Upper half of a folding quadcopter's arm, which carries one geared rotor. Datum: fold axis; u outward, v across, z up from the joint with the lower half. 800,000 a year, for arms that fold either way.

- Lower half: beam 15.2 wide, pod 29 round at u 50. Its pivot ring, 8.2 round at its foot and 8.0 at its top, rises to z 4.6, where a fixed lug lies over the arm.
- Screws of 1.4 mm from below at (26.5, 0) and (43.2, ±8.7).
- Motor: 8.5 round at u 39, top at z 14; two 1.1 mm leads leave there and must rise into the lug beside the ring. It needs air.
- Bearing tube at u 50: 6.5 round at its foot, top at z 13.3; steady it.
- Guard tab: 2.8 thick, on z 0, enters at the pod's outer end through 19.2 of width; hold it down.
- Fixed stop nib: outside radius 7.8, from 47° to 76° off the open arm, above z 2.8.
- Blades sweep above z 24.

Since the arms fold both ways, I put the stop notch and the lead slot on both sides of the root. One ABS moulding then serves every corner.

The shell is 1 mm thick. Its beam ends at z 4.6, under the fixed lug; outside the lug the pod rises to z 9 for the drive. A turret to z 17 covers the motor and stays well under the blades. Three windows in it let the leads out and air through. They lean 3°, so the mould's steel shuts through them without slides. A rib inside stops 0.2 mm above the motor, which cannot then creep out of its seat.

A collar round the bearing tube leaves about 0.1 mm a side, so a knock on the propeller is shared with the pod's roof. A bridge joins collar and turret.

Three bosses take the screws; ribs tie the outer two to the pod's wall. Four short ribs end at z 3, which leaves the guard's tab 0.2 mm of play.

The model, in build123d:

```python
"""Arm top, drawn with its joint to the lower half at z 27: take off 27 for the brief's z."""

from functools import cache
from math import cos, radians, sin, tan
from build123d import *

ARM_LONG = 50  # fold axis to rotor axis
SEAM = 27  # all shells part at this height
DRAFT = 2
RIB_DRAFT = 0.7
SHUT_DRAFT = 3  # of a window's edges, along which the mould's halves shut on each other
GAP = 0.1
PLAY = 0.2
PILOT_DRAFT = 0.6
SMALL_PILOT = 1.1
LUG_R = 9.3
POST_D = 5.6
RING_D = 8.2
LEAD_SLOT_R, LEAD_SLOT_FROM, LEAD_SLOT_TO = 5.8, 50, 135  # the motor's leads rise through the arm's roof into the top lug
STOP_R = 7.8
STOP_FROM = 47
STOP_Z = 29.8
ARM_HALF = 7.6
ARM_HIGH = 31.6
ARM_EDGE = 0.9
ARM_WALL = 1
POD_R, POD_TOP = 14.5, 36
LOBE_U, LOBE_R, LOBE_TOP, LOBE_BLEND = 37.6, 7.4, 35.4, 0.9
TURRET_R, TURRET_TOP, TURRET_SLOT = 5.8, 44, 2.8
COLLAR_R, COLLAR_BORE, COLLAR_TOP, BRIDGE_W = 4.6, 6.5, 43, 5
POD_VENT, POD_VENT_PITCH = (1.3, 3.4), (4.6, 18)
ARM_SCREW_U = 26.5
POD_SCREW_R, POD_SCREW_ANGLE = 11.1, 128
GUARD_SLOT_HALF, GUARD_T = 9.6, 2.8
TAB_RIB_V = 4.7
TAB_RIBS = [(-3, 0), (8, 11)]
MODULE = 0.35
PINION_TEETH = 10
GEAR_TEETH = 53
MOTOR_OFFSET = MODULE * (PINION_TEETH + GEAR_TEETH) / 2
MOTOR_U = ARM_LONG - MOTOR_OFFSET
MOTOR_D = 8.5
MOTOR_L = 20
MOTOR_Z, MOTOR_FLOAT = 21, 0.2  # its front face, looking down, and the room over its rim


def slope(angle):
    return tan(radians(angle))


def polar(r, angle, u=0):
    return u + r * cos(radians(angle)), r * sin(radians(angle))


POD_SCREWS = [polar(POD_SCREW_R, side * POD_SCREW_ANGLE, ARM_LONG) for side in (1, -1)]


def block(x0, x1, y0, y1, z0, z1, draft=0):
    """A rib or pocket with these sides at z0, narrowing toward z1."""
    with BuildPart() as part:
        with BuildSketch(Plane.XY.offset(z0)):
            with Locations(((x0 + x1) / 2, (y0 + y1) / 2)):
                Rectangle(abs(x1 - x0), abs(y1 - y0))
        if draft:
            with BuildSketch(Plane.XY.offset(z1)):
                with Locations(((x0 + x1) / 2, (y0 + y1) / 2)):
                    Rectangle(*(abs(size) - 2 * abs(z1 - z0) * slope(draft) for size in (x1 - x0, y1 - y0)))
            loft(ruled=True)
        else:
            extrude(amount=z1 - z0)
    return part.part


def peg(d, z0, z1, draft=0, at=(0, 0)):
    """A boss or core pin of diameter d at z0, narrowing toward z1."""
    with BuildPart() as part:
        with BuildSketch(Plane.XZ):
            Polygon((0, z0), (d / 2, z0), (d / 2 - abs(z1 - z0) * slope(draft), z1), (0, z1), align=None)
        revolve(axis=Axis.Z)
    return part.part.moved(Location(at))


def lead_in(d, z, way, size=0.3, at=(0, 0)):
    """The chamfer at the mouth of a bore of diameter d that runs from z along way."""
    return peg(d + 2 * size, z, z + way * (size + 0.1), 45, at)


def sector(r0, r1, a0, a1, z0, z1, draft=0):
    """Part of a ring, with these sizes at z0, narrowing toward z1."""
    with BuildPart() as part:
        with BuildSketch(Plane.XY.offset(z0)):
            Polygon((0, 0), *[polar(2 * r1, min(a0, a1) + k * abs(a1 - a0) / 3) for k in range(4)], align=None)
            Circle(r1, mode=Mode.INTERSECT)
            Circle(r0, mode=Mode.SUBTRACT)
        extrude(amount=z1 - z0, taper=draft)
    return part.part


def beam(end, inset):
    """Half the arm's beam, from the seam up or down to the height end."""
    way = 1 if end > SEAM else -1
    with BuildPart() as part:
        with BuildSketch(Plane.XY.offset(SEAM)):
            with Locations((ARM_LONG / 2, 0)):
                SlotCenterToCenter(ARM_LONG, 2 * (ARM_HALF - inset))
        extrude(amount=end - SEAM - way * inset, taper=DRAFT)
        edge = (ARM_EDGE if way > 0 else ARM_EDGE / 2) - inset / 2
        if edge > 0:
            chamfer(part.faces().sort_by(Axis.Z)[-1 if way > 0 else 0].edges(), edge)
    return part.part


def drum(u, r, end, inset, edge, draft=DRAFT):
    """An upright round with a rounded end, from the seam to the height end."""
    way = 1 if end > SEAM else -1
    with BuildPart() as part:
        add(peg(2 * (r - inset), SEAM, end - way * inset, draft, (u, 0)))
        if edge > inset:
            fillet(part.faces().sort_by(Axis.Z)[-1 if way > 0 else 0].edges(), edge - inset)
    return part.part


@cache
def arm_top_body(inset=0):
    with BuildPart() as part:
        add(beam(ARM_HIGH, inset))
        add(drum(ARM_LONG, POD_R, POD_TOP, inset, 1.2))
        add(drum(LOBE_U, LOBE_R - 0.1, LOBE_TOP, inset, 1))
        add(drum(MOTOR_U, TURRET_R, TURRET_TOP, inset, 0.8, 1))
        if not inset:
            flat = ARM_HALF - ARM_EDGE - PLAY
            add(peg(2 * (LOBE_R + LOBE_BLEND - 0.35), ARM_HIGH, ARM_HIGH + LOBE_BLEND, 45, (LOBE_U, 0)) & block(0, MOTOR_U, -flat, flat, SEAM, POD_TOP))
        if inset < ARM_WALL:
            add(peg(2 * (COLLAR_R - inset), POD_TOP - 1, COLLAR_TOP - inset, 1, (ARM_LONG, 0)))
    return part.part


def arm_top_openings():
    """The turret's three windows, and the notches at the root that take the stop nib."""
    windows = [block(-TURRET_R - 0.9, -MOTOR_D / 2 + 0.3, -TURRET_SLOT / 2, TURRET_SLOT / 2, LOBE_TOP - ARM_WALL - 0.3, TURRET_TOP + 1, -SHUT_DRAFT)]
    windows += [block(-TURRET_SLOT / 2 + 0.6, TURRET_SLOT / 2 + 0.6, side * (MOTOR_D / 2 - 0.3), side * (TURRET_R + 0.5), POD_TOP + 0.6, TURRET_TOP + 1, -SHUT_DRAFT) for side in (1, -1)]
    notches = [sector(STOP_R - GAP, LUG_R + 1, side * STOP_FROM, side * 90, STOP_Z - PLAY, ARM_HIGH + 1) for side in (1, -1)]
    return [window.moved(Pos(MOTOR_U, 0)) for window in windows] + notches


def guard_slot():
    return block(ARM_LONG + 8, ARM_LONG + POD_R + 1, -GUARD_SLOT_HALF, GUARD_SLOT_HALF, SEAM + GUARD_T + PLAY, SEAM, -SHUT_DRAFT)


def root_openings():
    """The roof's hole for the arm bottom's pivot ring, and a slot for the motor's leads on either side of it."""
    under = ARM_HIGH - ARM_WALL
    slots = [sector(POST_D / 2, LEAD_SLOT_R, side * LEAD_SLOT_FROM, side * LEAD_SLOT_TO, under - 1, ARM_HIGH + 1) for side in (1, -1)]
    return [peg(RING_D - GAP, under - 1, ARM_HIGH + 1), lead_in(RING_D - GAP, under, 1), *slots]


ceiling = POD_TOP - ARM_WALL / 2
with BuildPart() as arm:
    add(arm_top_body())
    add(block(MOTOR_U, ARM_LONG, -BRIDGE_W / 2, BRIDGE_W / 2, POD_TOP - 1, COLLAR_TOP - 0.6, 1))
    add(arm_top_body(ARM_WALL), mode=Mode.SUBTRACT)
    add(peg(COLLAR_BORE, POD_TOP - 2, COLLAR_TOP + 1, RIB_DRAFT, (ARM_LONG, 0)), mode=Mode.SUBTRACT)
    add(arm_top_openings(), mode=Mode.SUBTRACT)
    add([guard_slot(), lead_in(COLLAR_BORE, POD_TOP - ARM_WALL, 1, 0.4, (ARM_LONG, 0)), *root_openings()], mode=Mode.SUBTRACT)
    with BuildSketch(Plane.XY.offset(POD_TOP)):
        with Locations((ARM_LONG, 0)), GridLocations(*POD_VENT_PITCH, 3, 2):
            RectangleRounded(*POD_VENT, 0.4)
    extrude(amount=-ARM_WALL, mode=Mode.SUBTRACT)
    # the motor's stop, screw bosses and the ribs that hold the guard's tab down
    add(block(MOTOR_U + MOTOR_D / 2 - 1.5, MOTOR_U + TURRET_R - 0.6, -0.5, 0.5, MOTOR_Z + MOTOR_L + MOTOR_FLOAT, TURRET_TOP - ARM_WALL / 2, -RIB_DRAFT))
    add(peg(3.2, SEAM, ARM_HIGH - ARM_WALL / 2, -RIB_DRAFT, (ARM_SCREW_U, 0)))
    add(peg(SMALL_PILOT, SEAM, ARM_HIGH - 0.7, at=(ARM_SCREW_U, 0)), mode=Mode.SUBTRACT)
    for side, at in zip((1, -1), POD_SCREWS):
        add(peg(3.2, SEAM, ceiling, -RIB_DRAFT, at))
        with Locations(Pos(ARM_LONG, 0) * Rot(0, 0, side * POD_SCREW_ANGLE)):
            add(block(POD_SCREW_R, POD_R - 0.8, -1.3, 1.3, SEAM, ceiling, -RIB_DRAFT))
        add(peg(SMALL_PILOT, SEAM, POD_TOP - ARM_WALL, PILOT_DRAFT, at), mode=Mode.SUBTRACT)
        for u0, u1 in TAB_RIBS:
            add(block(ARM_LONG + u0, ARM_LONG + u1, side * TAB_RIB_V - ARM_WALL / 2, side * TAB_RIB_V + ARM_WALL / 2, SEAM + GUARD_T + PLAY, ceiling, -RIB_DRAFT))

result = arm.part
```
